- Keeps stand vibration out of a microphone capsule that stands on a post in a short metal neck.
- Datum: the flat cap that closes the neck from below, z = 0.
- The capsule and its saddle weigh about 55 g. The post is 6 mm square and comes down the middle to z = 1.5. The saddle's foot stands at z = 10 round three sides of it, all but +X.
- Below its square the post goes on as a 5.8 mm round tip, through a 7.4 mm hole in the cap. A screw in the tip, with a 9 mm washer and a 2 mm rubber buffer under the cap, draws the saddle down and keeps it from pulling out.
- The neck's metal reaches up to z = 9. The pocket in it is yours to shape, open at both ends.
- Keep clear of two M2.5 screws at (±8.25, 0) and two 2 mm wire holes at (7.6, ±4.3).
- The capsule must keep its aim and return to centre after a one-metre fall.
- Indoor stage use; 4,000 a year.

The post must be held softly but can't be allowed to turn. A square block in a square pocket does both, without glue. It is compression-moulded in silicone of 30 Shore A.

At the foot the block is 11.5 mm square, and its upright corners have a 3 mm radius, which leaves about 1.1 mm of metal beside the wire holes. It tapers at 3 degrees a side to 10.4 mm, so it goes in from below, seats without play and leaves its mould easily.

The hole is 5.7 mm square, so the 6 mm post is gripped by 0.15 mm a side. The rubber round it is 2.9 mm thick at the foot and about 2.3 mm at the top.

At 10.5 mm tall, the block is pressed down 0.5 mm by the saddle's foot. It still holds that foot 1 mm clear of the metal.

The part in CadQuery (millimetres):

```python
"""Isolator."""

import cadquery as cq

CAST_ROUND = 0.4
POST_W = 6
ISOLATOR_W, ISOLATOR_H, ISOLATOR_ROUND, ISOLATOR_TAPER, SQUEEZE = 11.5, 10.5, 3, 3, 0.3


def isolator_block():
    return (
        cq.Workplane("XY")
        .rect(ISOLATOR_W, ISOLATOR_W)
        .extrude(ISOLATOR_H, taper=ISOLATOR_TAPER)
        .edges("not(<Z or >Z)")
        .fillet(ISOLATOR_ROUND)
    )


post_hole = (
    cq.Workplane("XY")
    .rect(POST_W - SQUEEZE, POST_W - SQUEEZE)
    .extrude(ISOLATOR_H)
    .edges("|Z")
    .fillet(CAST_ROUND)
)

isolator = isolator_block().cut(post_hole)

result = isolator
```
